Upper half of a toy quadcopter's airframe, in mm from the floor under its middle, front +x. Four 7 x 16 motors stand at (±36, ±36), tops at z 19, two 0.7 leads below. Foam ducts of 25.6 outer radius locate on it and bear on its arms at z 18. The flight board lies at z 23.2: 1.4 screws at (-13, -8.5), (13, 8.5), pegs at (-13, 8.5), (13, -8.5), nose tip at x 29.4. Its plugs hang at radius 21.3 on the diagonals and at (-5, 16.2), its switch at (-5, -16.5), and the battery's pigtail, two 1.3 leads, at (25.5, -3) and (27.5, -3). Optics and dome rest at z 40.8, screwed from below at radius 17 (76, 180, 284°). The lower shell meets it at z 15.4: screws at (9, ±17, 9.7), spring loops at radius 35.9 catching at z 17.4. Its cups, which are the feet, meet the motor pods at z 11, and their cheeks centre the pods in a 9.1 circle up to z 13.6. The cell lies below z 17.4. Loads: 50 N on the dome, 24 N on a foot. 100,000 a year.

One ABS injection moulding, parted at z 15.4, can hold the motors, the board and the dome's posts in line with each other. Walls are about 1 mm.

The deck's corners are scalloped to 26 mm round each motor axis, so the ducts centre on it with 0.4 mm to spare. The arms' tops are at z 18.4, which presses them 0.4 mm into the foam. Ribs 3.8 mm high pass either side of each corner plug and join a ring, so an arm's bending doesn't end in a thin deck full of openings.

Each motor is pressed between four ribs on a 6.9 mm circle, and three windows in its cap cool the can. A slit pinches the two leads. Posts are 4.7 mm over a 2.9 mm bore; 50 N over the middle puts 20 N on each of the two front ones and 10 N on the rear one; 20 N on 10.7 mm² is 1.9 MPa. The board's screw holes are blind, since the cell lies below. Sloped barbs on the arms take the loops. The mould's parting steps up to z 17 at the barbs, which would otherwise lock in its upper half, and down to z 13 at the caps' windows.

The model, in CadQuery:

```python
"""Frame."""

import cadquery as cq
from math import atan2, copysign, cos, degrees, hypot, radians, sin, tan

ROTOR_PITCH = 72  # between neighbouring rotors
ROTOR_R = hypot(ROTOR_PITCH, ROTOR_PITCH) / 2
ARMS = {"front left": 45, "rear left": 135, "rear right": 225, "front right": 315}
WALL, THIN_WALL = 1, 0.9  # the airframe's shells; the posts
DRAFT = 1
SCREW_PILOT, PILOT_DEPTH, SCREW_CLEAR, BOSS_D = 1.1, 4.7, 1.6, 3.2  # for 1.4 mm thread-forming screws
SLIT_X = -5
MOTOR_NOSE = 2.5
MOTOR_TOP = 19
SEAM, DECK_TOP, FLOOR = 15.4, 18.4, 8.7
DECK_UNDER = DECK_TOP - WALL
TRAY, TRAY_X, TRAY_CORNER = (66, 42), 3, 3  # its size and middle: the nose is longer, for the battery's plug
TRAY_SCALLOP = 26  # its corners hug the ducts' walls, which centres the foam
ARM_W = 4.4
ARM_BEVEL = 0.9
ARM_ROOT = 21
POD_R, POD_JOINT = 4.5, 11
POD_BORE, POD_GRIP, POD_RIB_W = 7, 6.9, 0.5  # the bore, and the circle inside its four crush ribs
LEAD_GRIP = 1.3  # a slit in the pod and clips in the arm pinch the motor's two leads
LEAD_CLIPS = (30, 42)  # from the middle
POD_TOP = MOTOR_TOP + 1
POD_WINDOW_W, POD_SILL = 3, 13
ARM_FLARE = [(24, 4.2), (28, ARM_W / 2 - 0.1)]  # the root widens inside the foam: radius and half width
LATCH_R = ROTOR_R - 15
LATCH_EYE = 1.6
LATCH_CATCH = 17.4
BARB = 0.35
POST_R, POST_ANGLES, POST_D = 17, (76, 180, 284), 4.7  # three posts that carry the optics and the dome
BELLY_SCREWS = [(9, 17), (9, -17)]
RIB_T, RIB_TOP = 1, 22.2  # on the deck a rib passes either side of each motor socket and joins a ring
RIB_Y, RIB_END, RIB_RING = 3.2, 24.5, (13, 12.5)  # off the arm's axis; outer end; the ring's half sizes
DECK_VENTS = [(0, 23, 22, 5), (-24.6, 8.4, 18, 2), (19.5, 10, 14, 2), (28.1, 13.2, 17, 2)]  # x, length, width and corner; the battery's leads pass the last
BOARD_Z, BOARD_T = 23.2, 0.8
NOSE_REST_X, NOSE_REST_FOOT, NOSE_REST_TOP = 29.1, 20.4, 8  # a rib of the frame under the nose's tip takes the pull on the pigtail
BOARD_SCREWS = [(-13, -8.5), (13, 8.5)]
BOARD_PEGS = [(-13, 8.5), (13, -8.5)]
PEG_D = 1.4
PEG_SEAT = 2.4
MOTOR_SOCKET_R = 21.3
STRIP_SOCKET_AT, SWITCH_AT = (SLIT_X, 16.2), (-5, -16.5)
SMALL_LENGTH, SMALL_WIDTH = 4.25, 3.2  # Molex PicoBlade
SWITCH_W = 6
CARRIER_Z = 40.8


def polar(radius, angle):
    return radius * cos(radians(angle)), radius * sin(radians(angle))


def lean(height, angle=DRAFT):
    return height * tan(radians(angle))


def level(z):
    return cq.Workplane("XY", origin=(0, 0, z))


def round_arms(radius=0, z=0):
    return level(z).polarArray(radius, ARMS["front left"], 360, len(ARMS))


def at(*points):
    return cq.Workplane("XY").pushPoints(points)


def copies(part, places):
    shape = part.val()
    return places.eachpoint(lambda loc: shape.moved(loc))


POSTS = [polar(POST_R, angle) for angle in POST_ANGLES]


def drafted(outline, start, end, angle=DRAFT):
    """The outline drawn from one height to another, narrowing as it goes."""
    return level(start).placeSketch(outline).extrude(end - start, taper=angle)


def pin(d, start, end, angle=DRAFT):
    """A round boss or core pin of diameter d at its free end."""
    return (
        cq.Workplane("XZ")
        .polyline([(0, start), (d / 2 + lean(abs(end - start), angle), start), (d / 2, end), (0, end)])
        .close()
        .revolve(360, (0, 0, 0), (0, 1, 0))
    )


def rounded(length, width, radius):
    return cq.Sketch().rect(length, width).vertices().fillet(radius)


def tray_outline(grow=0):
    return (
        cq.Sketch()
        .push([(TRAY_X, 0)])
        .rect(TRAY[0] + 2 * grow, TRAY[1] + 2 * grow)
        .reset()
        .push([polar(ROTOR_R, angle) for angle in ARMS.values()])
        .circle(TRAY_SCALLOP - grow, mode="s")
        .reset()
        .vertices()
        .fillet(TRAY_CORNER + grow)
    )


def both_sides(side):
    """Closes half a section with its mirror image."""
    return [*side, *[(-y, z) for y, z in reversed(side)]]


def arm_section(inset, start, end):
    """The upper half of an arm along +x, or with an inset its channel."""
    half, top, bevel = ARM_W / 2 - inset, DECK_TOP - inset, ARM_BEVEL - inset / 2
    side = [(half, SEAM), (half - lean(top - bevel - SEAM), top - bevel), (half - bevel, top)]
    return cq.Workplane("YZ", origin=(start, 0, 0)).polyline(both_sides(side)).close().extrude(end - start)


def motor_seat(top):
    """The 7 mm can is pressed between four straight ribs in a drafted bore, up to the cap."""
    mouth = POD_BORE / 2 + lean(MOTOR_TOP - POD_JOINT, 0.7)
    rib = (
        cq.Workplane("XZ")
        .polyline([(mouth + 0.1, POD_JOINT + 0.2), (mouth + 0.1, top), (POD_GRIP / 2, top), (POD_GRIP / 2, POD_JOINT + 1.4)])
        .close()
        .extrude(POD_RIB_W / 2, both=True)
    )
    seat = pin(POD_BORE - 2 * lean(top - MOTOR_TOP, 0.7), POD_JOINT, top, 0.7)
    return seat.cut(copies(rib, cq.Workplane("XY").polarArray(0, 45, 360, 4)))


def lead_slit():
    """Opens the pod toward the arm, and holds the leads against the can while the cup slides over them."""
    side = [(LEAD_GRIP / 2 + 0.5, POD_JOINT), (LEAD_GRIP / 2 + 0.04, POD_JOINT + 1), (LEAD_GRIP / 2 - 0.04, DECK_UNDER)]
    return cq.Workplane("YZ", origin=(-POD_R - 0.5, 0, 0)).polyline(both_sides(side)).close().extrude(POD_R / 2)


def lead_clips():
    clip = (
        cq.Workplane("YZ")
        .polyline([(ARM_W / 2 - WALL + 0.1, SEAM), (LEAD_GRIP / 2, SEAM + 0.7), (LEAD_GRIP / 2, DECK_UNDER), (ARM_W / 2 - WALL + 0.1, DECK_UNDER)])
        .close()
        .extrude(WALL / 2, both=True)
    )
    clip = clip.union(clip.mirror("XZ"))
    first, second = LEAD_CLIPS
    return clip.translate((first, 0, 0)).union(clip.translate((second, 0, 0)))


def deck_rib(start, end, z):
    """The outline of a rib's foot."""
    (x0, y0), (x1, y1) = start, end
    width = RIB_T + 2 * lean(RIB_TOP - DECK_TOP, 0.6)
    return cq.Workplane("XY", origin=((x0 + x1) / 2, (y0 + y1) / 2, z)).slot2D(
        hypot(x1 - x0, y1 - y0) + width, width, degrees(atan2(y1 - y0, x1 - x0))
    )


def deck_ribs():
    """A box of ribs round each motor socket carries its arm on to a ring, which the three posts join."""
    x, y = RIB_RING
    skew, end = hypot(RIB_Y, RIB_Y), (RIB_END - RIB_T / 2) * cos(radians(45))
    lines = []
    for sx, sy in ((1, 1), (-1, 1), (-1, -1), (1, -1)):
        for way in (
            [(end + skew / 2, end - skew / 2), (x, x - skew), (x, 0)],
            [(end - skew / 2, end + skew / 2), (y - skew, y), (0, y)],
            [(x, x - skew), (y - skew, y)],
            [(end + skew / 2, end - skew / 2), (end - skew / 2, end + skew / 2)],
        ):
            for (x0, y0), (x1, y1) in zip(way, way[1:]):
                lines.append(((sx * x0, sy * y0), (sx * x1, sy * y1)))
    for post in POSTS:
        lines.append(((max(post[0], -x), max(min(post[1], y), -y)), post))

    feet = [cq.Face.makeFromWires(deck_rib(*line, DECK_TOP).val()) for line in lines]
    plan = feet[0]
    for foot in feet[1:]:
        plan = plan.fuse(foot).clean()
    plan = plan.Faces()[0]

    height = RIB_TOP - DECK_TOP

    def drawn(wire, grow):
        top = wire.offset2D(grow, "intersection")[0].moved(cq.Location((0, 0, height)))
        return cq.Solid.makeLoft([wire, top])

    ribs = drawn(plan.outerWire(), -lean(height, 0.6))
    gaps = [drawn(wire, lean(height, 0.6)) for wire in plan.innerWires()]
    return cq.Workplane(obj=ribs.cut(*gaps))


def nose_rest():
    """Bridges the deck's front opening from skirt to skirt, and carries the tip of the flight board's nose."""
    foot = NOSE_REST_FOOT / 2
    side = [(foot, DECK_UNDER), (foot, DECK_TOP), (NOSE_REST_TOP / 2, BOARD_Z)]
    return (
        deck_rib((NOSE_REST_X, -foot), (NOSE_REST_X, foot), DECK_UNDER)
        .extrude(BOARD_Z - DECK_UNDER, taper=0.6)
        .intersect(cq.Workplane("YZ").polyline(both_sides(side)).close().extrude(TRAY[0]))
    )


def pod_windows():
    """Three windows in the cap, through which the motor's can is cooled."""
    window = drafted(rounded(3.6, POD_WINDOW_W + 0.3, 0.3), POD_TOP + 1, POD_SILL)
    windows = cq.Workplane("XY").union(copies(window, cq.Workplane("XY").polarArray(POD_R, -90, 180, 3)))
    return windows.cut(motor_seat(POD_TOP + 1))


def frame_arm():
    flare = (
        level(SEAM)
        .polyline([*[(x, -y) for x, y in ARM_FLARE], *reversed(ARM_FLARE)])
        .close()
        .extrude(DECK_TOP - SEAM, taper=DRAFT)
    )
    cap = (
        cq.Workplane("XZ")
        .polyline([(0, POD_JOINT), (POD_R - 0.05, POD_JOINT), (POD_R, SEAM), (POD_R - 0.05, POD_TOP), (0, POD_TOP)])
        .close()
        .revolve(360, (0, 0, 0), (0, 1, 0))
        .edges(">Z")
        .fillet(WALL)
    )
    # a barb on each side, sloped so that the belly pulls off once its screws are out
    root, tip = ARM_W / 2, ARM_W / 2 + 0.05 + BARB
    barb = (
        cq.Workplane("YZ", origin=(LATCH_R, 0, 0))
        .polyline([(root - 0.5, SEAM), (root, SEAM), (tip, LATCH_CATCH - 0.55), (tip, LATCH_CATCH - 0.35), (root, LATCH_CATCH), (root - 0.5, LATCH_CATCH)])
        .close()
        .extrude(LATCH_EYE / 2 - 0.1, both=True)
    )
    return (
        arm_section(0, ARM_ROOT, ROTOR_R)
        .union(flare)
        .union(cap.translate((ROTOR_R, 0, 0)))
        .cut(pod_windows().translate((ROTOR_R, 0, 0)))
        .union(barb)
        .union(barb.mirror("XZ"))
    )


def frame_room():
    """The frame's hollow underside: the tray, the arms' channels, the motor seats and the bores of the posts."""
    return (
        drafted(tray_outline(-WALL), SEAM, DECK_UNDER)
        .union(copies(arm_section(WALL, ARM_ROOT - 2, ROTOR_R), round_arms()))
        .cut(copies(pin(2 * POD_R + 0.1, DECK_TOP, SEAM, 3), round_arms(ROTOR_R)))
        .union(copies(motor_seat(MOTOR_TOP), round_arms(ROTOR_R)))
        .union(copies(lead_slit(), round_arms(ROTOR_R)))
        .cut(copies(lead_clips(), round_arms()))
        .union(copies(pin(POST_D - 2 * THIN_WALL, SEAM, CARRIER_Z - WALL, 0.5), at(*POSTS)))
    )


def opening(length, width, radius):
    return level(DECK_UNDER).placeSketch(rounded(length, width, radius)).extrude(WALL)


frame = (
    drafted(tray_outline(), SEAM, DECK_TOP)
    .union(copies(frame_arm(), round_arms()))
    .union(copies(pin(POST_D, DECK_UNDER, CARRIER_Z, 0.5), at(*POSTS)))
    .union(deck_ribs())
    .union(copies(pin(BOSS_D, DECK_UNDER, BOARD_Z), at(*BOARD_SCREWS)))
    .union(copies(pin(PEG_SEAT, DECK_UNDER, BOARD_Z), at(*BOARD_PEGS)))
    .union(copies(pin(PEG_D - 0.3, BOARD_Z, BOARD_Z + BOARD_T + 0.6, 6), at(*BOARD_PEGS)))
    .cut(frame_room())
    .union(copies(pin(BOSS_D, DECK_TOP - 0.1, FLOOR + WALL), at(*BELLY_SCREWS)))
)
for x, y in BELLY_SCREWS:  # a rib ties each boss to the skirt
    tie = drafted(rounded(RIB_T, 2.8, 0.2), DECK_TOP - 0.1, SEAM)
    frame = frame.union(tie.translate((x, copysign(TRAY[1] / 2 - 1.8, y), 0)))

# vents, and openings for what hangs under the board
for x, *size in DECK_VENTS:
    frame = frame.cut(opening(*size).translate((x, 0, 0)))
frame = (
    frame.cut(copies(opening(SMALL_WIDTH + 1, SMALL_LENGTH + 1, 0.5), round_arms(MOTOR_SOCKET_R)))
    .cut(copies(opening(SMALL_LENGTH + 1, SMALL_WIDTH + 1, 0.5), at(STRIP_SOCKET_AT)))
    .cut(copies(opening(SWITCH_W + 1, SWITCH_W + 0.8, 0.5), at(SWITCH_AT)))
)

frame = (
    frame.union(nose_rest())
    .cut(round_arms(ROTOR_R, MOTOR_TOP).circle(MOTOR_NOSE / 2 + 0.25).extrude(POD_TOP - MOTOR_TOP))
    .cut(level(CARRIER_Z - WALL).pushPoints(POSTS).circle(SCREW_CLEAR / 2).extrude(WALL))
    .cut(copies(pin(SCREW_PILOT, BOARD_Z, BOARD_Z - PILOT_DEPTH, 0.7), at(*BOARD_SCREWS)))  # blind, over the cell
    .cut(copies(pin(SCREW_PILOT, FLOOR + WALL, FLOOR + WALL + PILOT_DEPTH, 0.7), at(*BELLY_SCREWS)))
)

result = frame
```
